On our artificial hand, the first segments of index and middle finger are made lying on their backs, which leaves that side rough where everyone sees it. Design a cover for it.

Datum is the knuckle pin, x toward the fingertip, z toward the palm side. The segment's section is a full oval, 17 wide × 15 high at x = 0, 15.2 × 13 at x = 26 and 15 × 13 at x = 44. Hinge pins cross it at x = 0 and x = 44. Its joint slots end at x = 8 and begin again at x = 37. The pins must stay reachable from the side, and the joints must stay free. Beside and behind the finger there are 3 mm to spare. The cover sees only knocks and rubbing. Twenty a year.

This is a thin shell that copies the segment's own surface, offset by 0.1 mm for glue and 1.3 mm thick. It adds 1.4 mm a side, within the 3 mm there are.

It runs from x = 8.3 to x = 36.7, between the two joint slots. Forks and pins stay bare, so a pin can still be driven out. Around the finger it covers the back and comes up the flanks to 3.5 mm below the pins' level. The flanks centre it while the glue sets, and no screw is needed.

Lying down, a shell like this would need support inside or outside, and would be as rough as what it hides. It is printed in PLA standing on end instead. Both faces are then upright walls and come out smooth. A brim holds the thin end on the bed.

The model, in FreeCAD:

```python
"""Long finger cover."""

import math
import FreeCAD as App
import Part
from FreeCAD import Vector

PLAY = 0.3  # between pieces that move on each other
LARGE, MEDIUM, SMALL = (17, 15), (15, 13), (13.4, 12)  # knuckles: width, height
# lengths, knuckles
DIGITS = {"thumb": ((36, 24), (LARGE, MEDIUM)),
          "index": ((44, 30, 13), (LARGE, MEDIUM, SMALL)),
          "middle": ((44, 30, 13), (LARGE, MEDIUM, SMALL)),
          "ring": ((36, 23, 13), (LARGE, MEDIUM, SMALL)),
          "little": ((26, 19, 13), (MEDIUM, SMALL, SMALL))}
FINGER_COVER_T = 1.3


def polar(r, angle):
    return r * math.cos(math.radians(angle)), r * math.sin(math.radians(angle))


def row_at(rows, x):
    """The row at x, on curves that pass through the given rows and never overshoot them."""
    k = max(0, min(len(rows) - 2, sum(r[0] <= x for r in rows) - 1))
    rate = lambda i: [(v - u) / (rows[i + 1][0] - rows[i][0]) for u, v in zip(rows[i], rows[i + 1])]
    slope = lambda i: [2 * p * q / (p + q) if p * q > 0 else 0 for p, q in zip(rate(max(i - 1, 0)), rate(min(i, len(rows) - 2)))]
    h = rows[k + 1][0] - rows[k][0]
    t = (x - rows[k][0]) / h
    return [(1 + 2 * t) * (1 - t) ** 2 * a + t * (1 - t) ** 2 * h * p + t * t * (3 - 2 * t) * b + t * t * (t - 1) * h * q
            for a, b, p, q in zip(rows[k], rows[k + 1], slope(k), slope(k + 1))]


def steps(a, b, most):
    n = max(1, math.ceil(abs(b - a) / most))
    return [a + (b - a) * k / n for k in range(n + 1)]


def reach(knuckle):
    """From a finger pin to the end of its fork or tongue."""
    width, height = knuckle
    return height / 2 + 0.2


FAR = (-400, 400)


def block(x, y, z):
    """A box between two values on each axis."""
    return Part.makeBox(x[1] - x[0], y[1] - y[0], z[1] - z[0], Vector(x[0], y[0], z[0]))


def oval(x, b, h, n=2.0):
    """A section across x, 2 b wide and 2 h high; fullness 2 is an ellipse, 3 is full."""
    points, count = [], 24
    for k in range(count):
        c, s = polar(1, 360 * k / count - 90)
        r = (abs(c) ** n + abs(s) ** n) ** (-1 / n)
        points.append(Vector(x, b * r * c, h * r * s))
    curve = Part.BSplineCurve()
    curve.interpolate(Points=points, PeriodicFlag=True, Parameters=[float(k) for k in range(count + 1)])
    return Part.Wire([curve.toShape()])


def segment_skin(length, first, second, grow=0.0):
    """A finger segment's outer body, a little tapered between its two knuckles."""
    rows = [(0, first[0] / 2, first[1] / 2), (length * 0.6, second[0] / 2 + 0.1, second[1] / 2),
            (length, second[0] / 2, second[1] / 2)]
    span = steps(-reach(first) - 1, length + reach(second) + 1, 7)
    sizes = [row_at(rows, min(max(x, 0), length)) for x in span]
    sections = [oval(x, b + grow, h + grow, 2.8) for x, (_, b, h) in zip(span, sizes)]
    return Part.makeLoft(sections, True, False, False, 8)


digit = "index"

lengths, knuckles = DIGITS[digit]
length, (first, second) = lengths[0], knuckles[:2]
part = segment_skin(length, first, second, FINGER_COVER_T + 0.1)
part = part.common(block((reach(first) + 2 * PLAY, length - reach(second) - 2 * PLAY), FAR, (-first[1], -3.5)))
part = part.cut(segment_skin(length, first, second, 0.1))

result = part
Part.show(result)
```
